A small air cylinder releases a spring-loaded clamp. This part closes its open end.

- Cylinder body: 36 mm square, bore 28 mm, with four M3 threads at ±13.5 mm from the bore's axis both ways.
- A rubber gasket, 0.5 mm thick, lies between.
- Pressure: 0.4 MPa, on and off many times a day.
- Air enters on the axis through a swivel elbow with an M3 stud, 2.8 mm long. Its 3 mm tube may leave in any direction, with its centre 3.5 mm above the outer face.
- The stud must not reach into the cylinder.
- 300 a year, for dry indoor use.

The air pushes with 0.4 MPa × 616 mm² = 246 N, or 62 N for each of the four screws. In a flat plate 3 mm thick that makes roughly 20 MPa at the central hole, little for 5052-H32 sheet.

The elbow sets the thickness. Its 2.8 mm stud finds nearly six turns in 3 mm and still ends inside the plate.

The tube's underside passes only 2 mm above the face, and it may swing over a corner. Cap heads, 3 mm high, would stand in its way, so the four holes are countersunk to 6.72 mm and the heads lie flush.

The outline repeats the body's 36 mm square, with 3 mm corners. The blank is laser-cut; countersinks and thread follow on the drill, and tumbling takes off the burrs.

The model, in CadQuery:

```python
"""Clamp cap."""

import cadquery as cq

CLAMP_CAP_T = 3
width, screw = 36, 13.5
CLEARANCE = {3: 3.4, 4: 4.5, 5: 5.5, 6: 6.6, 8: 9, 10: 11}

result = (
    cq.Workplane("XY")
    .rect(width, width)
    .extrude(CLAMP_CAP_T)
    .edges("|Z")
    .fillet(3)
    .faces(">Z")
    .workplane(origin=(0, 0, CLAMP_CAP_T))
    .rarray(2 * screw, 2 * screw, 2, 2)
    .cskHole(CLEARANCE[3], 6.72, 90)
    .faces(">Z")
    .workplane(origin=(0, 0, CLAMP_CAP_T))
    .hole(3)
)
```
